The shaft carries a robot servo's torque from its last gear to the customer's lever. Heights are in mm from the underside of the lower bearing.

- Two 6000 ball bearings, bore 10: the lower from 0 to 8, the upper from 27.8 to 35.8. The lower one must hold the shaft both ways along its axis.
- Gear from 10 to 20, bore 12, with a keyway for a 4 x 4 x 8 parallel key.
- A fixed cover ring with an 8.2 bore, from 35.8 to 39.
- Lever plate above 45: bore 8, 14.5 long. A 10 mm high steel bar clamps on a flat 3 mm from the axis, with 12 kN.
- A magnet, 6 across and 2.5 thick, centred below, with its lower face at -3.6.
- Peak torque 19.6 N m, with 196 N sideways at the lever. Turns both ways, at most 22 rpm.
- 1,500 a year.

Torque stresses the shaft most where it is thinnest, at the 8 mm end with its flat. There 0.90 x 19,600 / 4³ gives 276 MPa in shear, so the shaft is 42CrMo4 hardened to 50 HRC.

It is turned from both ends and milled for flat and keyway. After hardening, the two journals, gear seat and lever end are ground in one holding, which keeps them on one axis. They reach both ends of the shaft, so a chuck would cover one of them. The shaft therefore runs between centres, in a 60° centre hole in its top and another in the floor of the magnet's seat. Each is 4 mm wide at its mouth, which leaves 1 mm of steel beside the flat and a ledge 1 mm wide under the magnet's rim.

A 14 mm collar separates the gear from the lower bearing and stops both. A circlip below that bearing holds the shaft the other way. The shoulder under the upper bearing stays 0.2 mm clear, so the two bearings can't be jammed against each other.

The gear goes on from the top. Its seat is 12.04 mm for a press fit, and the neck above is 11.5 mm, so it slides freely until it reaches the seat. Journals and lever end are 0.01 mm under size, to slide in.

The magnet's seat is only 1.2 mm deep. Half the magnet stands out, because steel round it would draw off its field.

The part in build123d (millimetres):

```python
"""Output shaft; z = 0 is 12 mm above the underside of the lower bearing."""

from collections import namedtuple
from build123d import *

BOTTOM_H, MIDDLE_H, FRAME_H, COVER_H = 33, 35, 14, 8.5
FRAME_Z = BOTTOM_H + MIDDLE_H
HEIGHT = 116
LEAD_IN = 0.3
Gear = namedtuple("Gear", "module teeth shift thinning")
SHIFT = 0.3  # plus on the pinions and minus on the wheels
PINION_TEETH = 12
MODULES = (0.5, 0.6, 0.8, 1, 1.25)
WHEEL_TEETH = (43, 42, 35, 37, 32)
THINNINGS = (0.1, 0.05, 0.05, 0.025, 0.025)  # of each tooth, in modules, for backlash: most at the motor, whose nose has play in its seat, and least at the output
MOTOR_PINION, FIRST_PINION, SECOND_PINION, THIRD_PINION, FOURTH_PINION = (Gear(m, PINION_TEETH, SHIFT, t) for m, t in zip(MODULES, THINNINGS))
FIRST_WHEEL, SECOND_WHEEL, THIRD_WHEEL, FOURTH_WHEEL, OUTPUT_GEAR = (Gear(m, z, -SHIFT, t) for m, z, t in zip(MODULES, WHEEL_TEETH, THINNINGS))
Cluster = namedtuple("Cluster", "wheel wheel_w pinion pinion_w seat_d press pin_d")
FIRST_GEAR = Cluster(FIRST_WHEEL, 3, FIRST_PINION, 5.5, seat_d=7, press=0.03, pin_d=3)
SECOND_GEAR = Cluster(SECOND_WHEEL, 3.5, SECOND_PINION, 5.5, seat_d=9, press=0.03, pin_d=3)
THIRD_GEAR = Cluster(THIRD_WHEEL, 4, THIRD_PINION, 6.5, seat_d=11, press=0.04, pin_d=4)
FOURTH_GEAR = Cluster(FOURTH_WHEEL, 6, FOURTH_PINION, 10.5, seat_d=14, press=0.045, pin_d=6)
SHIM_T = 0.5
END_PLAY, WHEEL_GAP = 0.2, 0.5
OUTPUT_GEAR_W, OUTPUT_SEAT_D = 10, 12


def gear_height(cluster):
    return cluster.wheel_w + cluster.pinion_w


DECK_DROP, DECK_T = 9, 5
DECK_FLOOR = DECK_T - DECK_DROP
FIRST_LEVEL = DECK_FLOOR + SHIM_T  # the gears' undersides: each wheel passes over the one before
SECOND_LEVEL = FIRST_LEVEL + FIRST_GEAR.wheel_w + WHEEL_GAP
THIRD_LEVEL = SECOND_LEVEL + SECOND_GEAR.wheel_w + WHEEL_GAP
TRAIN_TOP = THIRD_LEVEL + gear_height(THIRD_GEAR)
FOURTH_LEVEL = TRAIN_TOP - gear_height(FOURTH_GEAR)
BEARING_BORE = 10
BEARING_W = 8
LOWER_BEARING_Z = DECK_FLOOR - BEARING_W
STEPS = ((40, 2.5), (29, 2))  # diameter and height of the two round steps
BOSS_TOP = COVER_H + sum(high for _, high in STEPS)
RING_H = 3.2
RING_Z = BOSS_TOP - RING_H
UPPER_BEARING_Z = RING_Z - BEARING_W
SHAFT_D, SHAFT_CHAMFER, FLAT_ACROSS, FLAT_L = 8, 0.5, 7, 16
SHAFT_TOP = HEIGHT - FRAME_Z
G6_UNDER = 0.01  # the bearings and the horn slide on
SHAFT_TAIL_L, COLLAR_D, NECK_D = 2.3, 14, 11.5
SHAFT_END = LOWER_BEARING_Z - SHAFT_TAIL_L
SHAFT_SEAT_TOP = FOURTH_LEVEL + OUTPUT_GEAR_W
UPPER_SHOULDER, JOURNAL_TOP = FRAME_H + UPPER_BEARING_Z - END_PLAY, FRAME_H + RING_Z
OUTPUT_PRESS = 0.04
KEY_W = 4
KEY_L = 8
KEY_IN_SHAFT = 2.5
KEY_Z = FOURTH_LEVEL + OUTPUT_GEAR_W / 2
CIRCLIP_GROOVE_D = 9.6
CIRCLIP_GROOVE_W = 1.1
MAGNET_SEAT_D = 6.1
MAGNET_SEAT_DEPTH = 1.2
CENTRE_D, CENTRE_MOUTH_D, CENTRE_DEPTH = 2, 4, 4.5  # 60 degree centre holes, for grinding


def half_section(points):
    """The section of a turned piece, from its (radius, z) corners."""
    with BuildSketch(Plane.XZ) as section:
        with BuildLine():
            Polyline(*points, close=True)
        make_face()
    return section.sketch


def bore(diameter, depth, lead_in=LEAD_IN):
    """A flat-bottomed hole with its lead-in, from z = 0 downward."""
    section = half_section([(0, 0), (diameter / 2 + lead_in, 0), (diameter / 2, -lead_in), (diameter / 2, -depth), (0, -depth)])
    with BuildPart() as hole:
        revolve(section, Axis.Z)
    return hole.part


def shaft_profile(stock=0):
    """(radius, z) along the outside, from the magnet's end to the top; stock is what is left on the ground faces."""
    end, journal, seat = ((d / 2 + stock) for d in (SHAFT_D - G6_UNDER, BEARING_BORE - G6_UNDER, OUTPUT_SEAT_D + OUTPUT_PRESS))
    cone, c = (BEARING_BORE - SHAFT_D) / 2, LEAD_IN + stock
    return [(journal - c, SHAFT_END), (journal, SHAFT_END + c), (journal, DECK_FLOOR), (COLLAR_D / 2, DECK_FLOOR), (COLLAR_D / 2, FOURTH_LEVEL),
            (seat, FOURTH_LEVEL), (seat, SHAFT_SEAT_TOP - stock), (NECK_D / 2, SHAFT_SEAT_TOP + cone), (NECK_D / 2, UPPER_SHOULDER),
            (journal, UPPER_SHOULDER), (journal, JOURNAL_TOP - cone - stock), (end, JOURNAL_TOP - stock),
            (end, SHAFT_TOP - SHAFT_CHAMFER - stock), (end - SHAFT_CHAMFER - stock, SHAFT_TOP)]


section = half_section([(0, SHAFT_END), *shaft_profile(), (0, SHAFT_TOP)])
magnet_seat = bore(MAGNET_SEAT_D, MAGNET_SEAT_DEPTH, END_PLAY)
with BuildPart() as shaft:
    revolve(section, Axis.Z)
    # the flat for the horn
    with Locations((FLAT_ACROSS - SHAFT_D / 2, 0, SHAFT_TOP - FLAT_L)):
        Box(SHAFT_D, SHAFT_D, FLAT_L, align=(Align.MIN, Align.CENTER, Align.MIN), mode=Mode.SUBTRACT)
    # keyway, DIN 6885
    with BuildSketch(Plane.YZ.offset(OUTPUT_SEAT_D / 2 - KEY_IN_SHAFT)):
        with Locations((0, KEY_Z)):
            SlotOverall(KEY_L, KEY_W, rotation=90)
    extrude(amount=KEY_W, mode=Mode.SUBTRACT)
    # circlip groove, DIN 471
    with BuildSketch(Plane.XY.offset(LOWER_BEARING_Z)):
        Circle(BEARING_BORE)
        Circle(CIRCLIP_GROOVE_D / 2, mode=Mode.SUBTRACT)
    extrude(amount=-CIRCLIP_GROOVE_W, mode=Mode.SUBTRACT)
    with Locations(Location((0, 0, SHAFT_END), (180, 0, 0))):
        add(magnet_seat, mode=Mode.SUBTRACT)
    # centre holes in the top and in the floor of the magnet's seat
    with Locations(Location((0, 0, SHAFT_TOP)), Location((0, 0, SHAFT_END + MAGNET_SEAT_DEPTH), (180, 0, 0))):
        CounterSinkHole(CENTRE_D / 2, CENTRE_MOUTH_D / 2, CENTRE_DEPTH, 60)

result = shaft.part
```
